- Encloses and cools the electronics on the back of a fan motor; IP54, air up to 60 °C.
- Datum: joint face z = 0, motor axis, y towards the cables.
- Carrier: 218 mm joint face, four M4 at (±71, ±76).
- A 5 mm plate with a 220 mm opening surrounds it at z = 0 to 5.
- Power board: 180 mm round, top at z = 9.6; five M3 at (±80, 28), (±35, -78), (0, 84).
- Power module, 40 W: back at z = 21.6, centred at (0, -68), M3 at x = ±23, legs 14 mm either side of centre.
- Rectifier's heat plate, 9 W: z = 20 at (74, 41.5), M3 at y = 37 and 46.
- Terminals and their tray reach z = 55.7. Wiring opening about 120 x 49 mm; cover with four M4 at (±41.5, 14), (±58.5, 79.5).
- Three M20 x 1.5 glands at x = 0, ±34.5, z = 45.5.
- Supply earth: M4 at (-54, 47).
- Height limit 80 mm. 3,000 a year.

Fins, bosses, cable box and cooling seats in one piece call for die casting, and A380 conducts the heat. Walls are mostly 3 mm, with 1.5° of draft.

- Height: 65 mm to the fin tops. The terminal box stops at 59 mm, to leave room for its cover.
- Power module: the roof above it dips to z = 26.5 mm, so only 4.9 mm of metal separates the module from fins 38 mm deep. Its seat is 18 mm wide, narrower than the module, to keep earthed metal away from the live legs. The seat is milled flat.
- Fins: 2 mm at the crest, 11.5 mm apart.
- Rim: 218 mm, which passes the plate's opening with 1 mm all round.
- Gland wall: about 5 mm thick, for more than three turns of thread, with flat seats milled outside.
- Earth: a cast lug takes the M4 screw, so the supply's earth goes straight to the metal. The joint face is turned and left bare, to earth the carrier too.

The part in build123d (millimetres):

```python
"""Electronics housing."""

from functools import cache
from math import radians, tan
from build123d import *

STOCK = 0.5
TAPS = {3: (2.5, 7.5, 9.5), 4: (3.3, 9.2, 10.5)}  # blind threads: core drill, depth of thread, depth of hole
RIM_R, RIM_H, DRUM_R, WALL, DRAFT = 109, 7, 97, 3, 1.5
SHELF_H, BOX_H, DOME_H, FIN_H, POCKET_H = 32, 59, 64, 65, 26.5
FIN_T, FIN_DRAFT, FIN_PITCH, PIN_D, PIN_PITCH, PAD_D = 2, 1, 11.5, 4.3, 9, 8
FIN = [(k + 0.5) * FIN_PITCH for k in range(6)]
RIB_BENDS = (22, 17, 12, 7, 5)
PINS = [(x, y - k * PIN_PITCH) for x, y, n in zip(FIN, (-58.5, -63, -67.5, -85.5), (5, 4, 3, 1)) for k in range(n)] + [(79.5, y) for y in FIN[1:]]
PADS = [(63.5, -FIN[0]), (80, -FIN[2]), (11.5, -18), (34.5, -35), (55, -55)]
DOME = [(48, 7.5), (54, 11.5), (110, 11.5), (110, -110)]
LEDGE, LEDGE_H = [(100, 0), (100, FIN[1])], 53
POCKET = [(FIN[2], -57), (FIN[2], -65), (FIN[3], -81), (FIN[3], -115)]
POCKET_WEB = (FIN[2] + 3, -70)
GLAND_FACE, GLAND_H, GLAND_X, GLAND_SEAT = 84, 45.5, (-34.5, 0, 34.5), 26.5  # EN 60423, M20 x 1.5
GLANDS = [Location((x, GLAND_FACE, GLAND_H), (-90, 0, 0)) for x in GLAND_X]
BOX = [(72, 0), (72, 66), (63.5, 74.5), (63.5, GLAND_FACE + 0.3)]
FIN_PATHS = [
    *(Line((32, y), (RIM_R, y)) for y in (FIN[0], -FIN[0])),
    *(Line((BOX[0][0] - 1, y), (RIM_R if y < FIN[5] else PINS[-1][0], y)) for y in FIN[1:]),
    *(FilletPolyline((RIM_R, -at), (at, -at), (at, -RIM_R), radius=r) for at, r in zip(FIN[1:], RIB_BENDS)),
    FilletPolyline((FIN[0], -RIM_R), (FIN[0], -25), (16, -13), radius=RIB_BENDS[0]),
]
BOX_ROOM, GLAND_ROOM = [(69, -5), (69, 64.5), (60.5, 73)], [(60.5, 40), (60.5, GLAND_FACE - 5.5)]
WINDOW = [(60, 24), (60, 61), (48, 73)]
EARTH_AT, EARTH_H, EARTH_W, EARTH_T = (-54, 47), 52, 10, 6.5  # lug in the terminal box for the supply's protective earth
SCREW_PAD_D, SCREW_PAD_H = 8.5, RIM_H + 1
BOARD_H = 8
BOARD_T = 1.6
MODULE_H = 12
POWER_TOP = BOARD_H + BOARD_T
SEAT_H = POWER_TOP + MODULE_H
MODULE = (54, 24, 5.5)
MODULE_Y = -68
MODULE_PITCH = 46
SEAT_W = 18  # narrower than the module, to keep the casting 3 mm from its legs
BRIDGE_AT = Location((49.5, 41.5, 0), -90)
SPREADER_T = 4
SPREADER_H = 16
SPREADER_HOLES = [(-4.5, 24.5), (4.5, 24.5)]
SPREADER_SEAT, SPREADER_TOP = BRIDGE_AT * Pos(0, SPREADER_HOLES[0][1]), SPREADER_H + SPREADER_T


def both(points):
    """Points on the right, and their mirror images on the left."""
    return [*points, *((-x, y) for x, y in reversed(points))]


HOUSING_SCREWS = both([(71, 76), (71, -76)])
JIG_HOLES, JIG_HOLE = both([(75, 70)]), 3.6  # they locate the housing on its fixtures
COVER_SCREWS = both([(41.5, 14), (58.5, 79.5)])
POSTS = both([(88, 13.5)])
BOARD_SCREWS = both([(80, 28), (35, -78)]) + [(0, 84)]
MODULE_SCREWS = both([(MODULE_PITCH / 2, MODULE_Y)])
SPREADER_SCREWS = [tuple((BRIDGE_AT * Pos(at)).position)[:2] for at in SPREADER_HOLES]
UP = (Align.CENTER, Align.CENTER, Align.MIN)
DOWN = (Align.CENTER, Align.CENTER, Align.MAX)


def outline(half, radius, grow=0):
    """A symmetric outline with round corners, from its right half."""
    with BuildSketch() as s:
        with BuildLine():
            Polyline(both(half), close=True)
        make_face()
        if grow:
            offset(amount=grow, kind=Kind.INTERSECTION)
        fillet(s.vertices(), radius)
    return s.sketch


def oblong(length, width, radius, at=(0, 0)):
    with BuildSketch() as s, Locations(at):
        RectangleRounded(length, width, radius)
    return s.sketch


def drafted(sketch, start, end, draft=DRAFT):
    """The sketch at height start, growing by the draft on its way to height end."""
    height = abs(end - start)
    with BuildPart() as p:
        with BuildSketch(Plane.XY.offset(end)):
            add(sketch)
            offset(amount=height * tan(radians(draft)), kind=Kind.INTERSECTION)
        extrude(amount=height, taper=draft)
        if start < end:
            mirror(about=Plane.XY.offset(end), mode=Mode.REPLACE)
    return p.part


def post(d, start, end, draft=DRAFT):
    """A round boss or core pin of diameter d at height start."""
    return turned([(0, start), (d / 2, start), (d / 2 + abs(end - start) * tan(radians(draft)), end), (0, end)])


def turned(profile):
    """A body of revolution from corners (r, z) or (r, z, fillet)."""
    with BuildPart() as p:
        with BuildSketch(Plane.XZ) as s:
            with BuildLine():
                Polyline([c[:2] for c in profile], close=True)
            make_face()
            for r, z, radius in (c for c in profile if len(c) == 3):
                fillet(s.vertices().sort_by_distance((r, z))[0], radius)
        revolve(axis=Axis.Z)
    return p.part


def tapped(d):
    core, thread, depth = TAPS[d]
    return turned([(0, 0), (d / 2, 0), (d / 2, -thread), (core / 2, -thread), (core / 2, -depth), (0, -depth - core / 2 * tan(radians(20)))])


def drum(height, edge, inset=0):
    r = DRUM_R - inset
    return turned([(0, -STOCK), (r, -STOCK), (r - (height + STOCK) * tan(radians(DRAFT)), height, edge), (0, height)])


def fin(path):
    """A fin along a path; where it crosses the dome, only its crest shows, as a rib."""
    with BuildPart() as p:
        with BuildSketch(Plane(path @ 0, x_dir=Vector(0, 0, 1).cross(path % 0), z_dir=path % 0)):
            root = FIN_T / 2 + (FIN_H - 1) * tan(radians(FIN_DRAFT))
            Polygon(*both([(root, 1), (FIN_T / 2, FIN_H)]), align=None)
        sweep(path=path)
    return p.part


def earth_well():
    """The room over the earth lug, where the upper die reaches down into the terminal box."""
    return drafted(oblong(EARTH_W + 3, EARTH_W + 4, 1, (EARTH_AT[0] + 1, EARTH_AT[1])), EARTH_H, BOX_H + 1, 3)


@cache
def housing_outside():
    """The housing as cast, before its room is taken out."""
    with BuildPart() as fins:
        add([fin(Wire(path.edges())) for path in FIN_PATHS])
        add(turned([(0, 0), (RIM_R - 1, 0), (RIM_R - 2.5, FIN_H + 0.5, 10), (0, FIN_H + 0.5)]).rotate(Axis.Z, 180), mode=Mode.INTERSECT)
        with Locations((0, 50, BOX_H - 0.5)):  # the fins step down beside the cover
            add(drafted(outline([(75, -37), (75, 37)], 1), 0, 10, 5), mode=Mode.SUBTRACT)
        with Locations(PINS):
            add(post(PIN_D, FIN_H, 1, FIN_DRAFT))
        mirror(about=Plane.YZ)
    with BuildPart() as p:
        add([drafted(outline(DOME, 3), FIN_H, -1), drafted(outline(LEDGE, 3), LEDGE_H, -1)])
        add(drum(DOME_H, 5), mode=Mode.INTERSECT)
        add(drum(SHELF_H, 3))
        add(drafted(outline(POCKET, 5, -1), POCKET_H, FIN_H), mode=Mode.SUBTRACT)
        add(drafted(outline(BOX, 4), BOX_H, 1))
        add(post(2 * RIM_R + STOCK, RIM_H, -STOCK, 2))
        add(fins.part)
        with Locations(both([POCKET_WEB])):  # blunts the die's wedge between fin and wall
            add(drafted(oblong(5, 4, 0.5), DOME_H, POCKET_H - 1))
        with Locations(POSTS):
            add(post(9, FIN_H, SHELF_H - 4, FIN_DRAFT))
            add(post(4.2, FIN_H - 12, FIN_H, 3), mode=Mode.SUBTRACT)
        with Locations(MODULE_SCREWS):
            add(post(6.5, SEAT_H + 12, SEAT_H))
        with BuildSketch(Plane.XY.offset(RIM_H)):  # pads under the screws, which take in the jig holes
            SlotArc(Edge.make_line(HOUSING_SCREWS[0], JIG_HOLES[0]), SCREW_PAD_D)
            with Locations(HOUSING_SCREWS[1]):
                Circle(SCREW_PAD_D / 2)
            mirror(about=Plane.YZ)
        extrude(amount=SCREW_PAD_H - RIM_H, taper=10)
        add(earth_well(), mode=Mode.SUBTRACT)
        with Locations(HOUSING_SCREWS):
            add(post(4.4, -STOCK, SCREW_PAD_H, 3), mode=Mode.SUBTRACT)
        with Locations(both(PADS)):
            add(post(PAD_D, FIN_H, DOME_H - 1, 5))
    return p.part


@cache
def housing_room():
    """The room for the electronics, with its bosses and cooling seats left standing"""
    with BuildPart() as p:
        add(drafted(outline(DOME, 2, -WALL), DOME_H, -1))
        add([drafted(outline(BOX_ROOM, 2), BOX_H - WALL, -1), drafted(outline(LEDGE, 2, 1 - WALL), LEDGE_H - WALL, -1)])
        Cylinder(RIM_R, 2 * (SHELF_H - WALL))
        add(drum(DOME_H - WALL, 2, WALL), mode=Mode.INTERSECT)
        add([drafted(outline(GLAND_ROOM, 2), BOX_H - WALL, -1), drafted(outline(WINDOW, 4), BOX_H, BOX_H - WALL - 1, 5)])
        add(drafted(outline(POCKET, 5, WALL - 1), POCKET_H - 3.5, FIN_H), mode=Mode.SUBTRACT)
        with Locations((0, MODULE_Y)):
            add(drafted(outline([(MODULE[0] / 2, y * SEAT_W / 2) for y in (-1, 1)], 2), SEAT_H - STOCK, POCKET_H, 5), mode=Mode.SUBTRACT)
        with Locations(SPREADER_SEAT):
            add(drafted(outline([(7.5, -2.8), (7.5, 2.8)], 2), SPREADER_TOP - STOCK, SHELF_H - 2), mode=Mode.SUBTRACT)
        with Locations(MODULE_SCREWS):  # cored leads for the drill
            add(post(1.8, SEAT_H + 6, SEAT_H - 1, 2))
        with Locations(BOARD_SCREWS):
            add(post(7, POWER_TOP - STOCK, SHELF_H - 2, 2), mode=Mode.SUBTRACT)
        with Locations(COVER_SCREWS):
            add(post(8, BOX_H - 13, DOME_H, 2.5), mode=Mode.SUBTRACT)
        with Locations(EARTH_AT):
            for lug in (oblong(EARTH_W + 3, EARTH_W, 3, (-1.5, 0)), oblong(14, 3.5, 1, (-11, 0))):
                add(drafted(lug, EARTH_H - EARTH_T, DOME_H, 2), mode=Mode.SUBTRACT)
        add(earth_well(), mode=Mode.SUBTRACT)
    return p.part


with BuildPart() as p:
    add(housing_outside())
    add(housing_room(), mode=Mode.SUBTRACT)
    Cylinder(RIM_R, FIN_H + 1, align=UP, mode=Mode.INTERSECT)
    with Locations((0, MODULE_Y, SEAT_H)):
        Box(MODULE[0] + 2, SEAT_W + 2, 1, align=DOWN, mode=Mode.SUBTRACT)
    with Locations(SPREADER_SEAT * Pos(0, 0, SPREADER_TOP)):
        Box(16, 7, 1, align=DOWN, mode=Mode.SUBTRACT)
    with Locations([Location((*at, POWER_TOP), (180, 0, 0)) for at in BOARD_SCREWS]):
        Cylinder(4, 1, align=UP, mode=Mode.SUBTRACT)
        add(tapped(3), mode=Mode.SUBTRACT)
    with Locations([Location((*at, z), (180, 0, 0)) for z, places in ((SEAT_H, MODULE_SCREWS), (SPREADER_TOP, SPREADER_SCREWS)) for at in places]):
        add(tapped(3), mode=Mode.SUBTRACT)
    with Locations([(*at, BOX_H) for at in COVER_SCREWS]):
        add(tapped(4), mode=Mode.SUBTRACT)
    with Locations((*EARTH_AT, EARTH_H)):
        Cylinder(4 / 2, EARTH_T, align=DOWN, mode=Mode.SUBTRACT)
    with Locations(JIG_HOLES):
        Cylinder(JIG_HOLE / 2, SCREW_PAD_H, align=UP, mode=Mode.SUBTRACT)
    with Locations(GLANDS):
        Cylinder(GLAND_SEAT / 2, 2, align=UP, mode=Mode.SUBTRACT)
        Cylinder(20 / 2, 8, align=DOWN, mode=Mode.SUBTRACT)

result = p.part
```
